Two opposed jaws slide on the front plate of a gripper box and clamp a casting between them. Measure from the point midway between them: x along the box, y along their travel. The box leaves room from x −251 to 504 mm and y ±383 mm. On each side two rails lie at x ±98, with M8 screws at y 196, 276 and 356 mm, and a cylinder has M10 screws at x ±51, y 290 and 366 mm. Behind the plate, a lever turns on a 20 mm pivot at the datum, held by four M8 screws on a 46 mm circle. Posts of 24 mm link it to the jaws; they pass through at (54, 209) and (−54, −209) and move 8 mm inward and 32 mm outward. Each jaw presses with 3 kN, 212 mm above the plate. Grit is everywhere. 400 a year.

The rails decide this part: all four must lie in one plane, while the box round them is welded and will distort. So the plate, 755 × 766 × 12 mm of S235, is laser-cut and welded in first. Then the two jaw seats are milled 1 mm deep in one holding, and the threads and pivot hole are cut.

Clamping bends the plate with 3 kN × 0.212 m = 0.64 kNm. If only the 240 mm width of the seats helped, the 11 mm left beside a slot and two rail screws would see about 160 MPa, still below the 235 MPa yield.

Each post slot is 26 × 68 mm. A 24 mm post with 40 mm of travel needs 64 mm, so 2 mm remain at each end and 1 mm at each side. All threads go right through, which gives the screws the full thickness. Two M12 threads take lifting eyes, and six 9 mm holes hold the work on the machine table. Both eyes sit at x −190, so the gripper hangs by one end and pulls them sideways, well past the 45° that a plain eye bolt allows. They are therefore M12 swivel eyes rated for side pull.

Grit that gets through the plate falls onto the lever and its links, so the plate has no opening without a use. The post slots can't be left bare either: two brush strips, 80 mm long, are glued on behind each, with 23 mm bristles that meet over its middle. They are at most 4 mm thick, as the links pass 6 mm behind the plate. Their holders lie 10 mm back from the slot's edges, which gives the bristles room to bend aside for the post. Fine dust still passes them and has to be cleaned out at service. The six 9 mm holes are plugged from behind after milling, so that nothing stands up under the casting.

CAD program (CadQuery, mm):

```python
"""Face plate. The brief's datum lies at x = 430, y = 0; z = 0 is the back of the plate, and the jaws slide on its +z side."""

import cadquery as cq

CLAMP_HOLE = 9  # across


def paired(*points):
    """Each point and its mirror image in the first coordinate's axis."""
    return [(u, side * v) for u, v in points for side in (1, -1)]


CHANGER = (240, 56, 104)  # across, end of the master, end of the tool plate
RISER = (300, 230, 60)
BOX_START, BOX_LONG, BOX_HALF, BOX_FACE = CHANGER[2] + RISER[2], 770, 395, 138
BOX_WALL = 12
BOX_LID = 15
BOX_INSIDE = BOX_HALF - BOX_WALL
JAW_X = 430
JAW_STROKE, JAW_RESERVE = 32, 8  # of the cylinders' 40 mm: to open, and left over when a casting is clamped
JAW_LEVEL = BOX_FACE - 1
RAIL = (28, 176, 376, 26)
RAIL_X = 98
RAIL_HOLES = [(0, RAIL[1] + 20 + 80 * k) for k in range(3)]
RAIL_SCREWS = [(side * RAIL_X + x, y) for side in (1, -1) for x, y in RAIL_HOLES]
CYLINDER_SCREWS = [(side * 51, y) for side in (1, -1) for y in (290, 366)]
LINK_BUSH = (20, 23, 15)
ROCKER_ARM = 54
POST_Y = 209
POST_SLOT = (ROCKER_ARM - 13, ROCKER_ARM + 13, POST_Y - JAW_RESERVE - 14, POST_Y + JAW_STROKE + 14)  # brush strips cover it from behind
LIFTING_EYES = paired((240, 255))  # swivel eyes, as they are pulled sideways
SEAT_WALL = BOX_WALL + JAW_LEVEL - BOX_FACE

blank = (
    cq.Workplane("XY")
    .box(BOX_LONG - BOX_LID, 2 * BOX_INSIDE, BOX_WALL, centered=(False, True, False))
    .translate((BOX_START + BOX_LID, 0, 0))
)

# post slots
u0, u1, v0, v1 = POST_SLOT
slot_x, slot_y = (u0 + u1) / 2, (v0 + v1) / 2
post_slots = (
    cq.Workplane("XY")
    .pushPoints([(JAW_X + slot_x, slot_y), (JAW_X - slot_x, -slot_y)])
    .rect(u1 - u0, v1 - v0)
    .extrude(BOX_WALL)
    .edges("|Z")
    .fillet(10)
)

# jaw seats
seat_start, seat_end = RAIL[1] - 8, BOX_INSIDE + 11
jaw_seats = (
    cq.Workplane("XY", origin=(0, 0, SEAT_WALL))
    .pushPoints(paired((JAW_X, (seat_start + seat_end) / 2)))
    .rect(240, seat_end - seat_start)
    .extrude(BOX_WALL - SEAT_WALL)
    .edges("|Z")
    .fillet(10)
)

plate = (
    blank.cut(post_slots)
    .cut(jaw_seats)
    .faces(">Z")
    .workplane(origin=(0, 0, 0))
    # lifting eyes
    .pushPoints(LIFTING_EYES)
    .hole(12)
    # clamping holes
    .pushPoints(paired((JAW_X - 160, 140), (JAW_X + 160, 140), (JAW_X + 160, 340)))
    .hole(CLAMP_HOLE)
    # cylinder screws
    .pushPoints(paired(*[(JAW_X + x, y) for x, y in CYLINDER_SCREWS]))
    .hole(10)
    # rail screws
    .pushPoints(paired(*[(JAW_X + x, y) for x, y in RAIL_SCREWS]))
    .hole(8)
    # pivot seat
    .pushPoints([(JAW_X, 0)])
    .hole(LINK_BUSH[0])
    # pivot screws
    .center(JAW_X, 0)
    .polarArray(46 / 2, 45, 360, 4)
    .hole(8)
)

result = plate
```
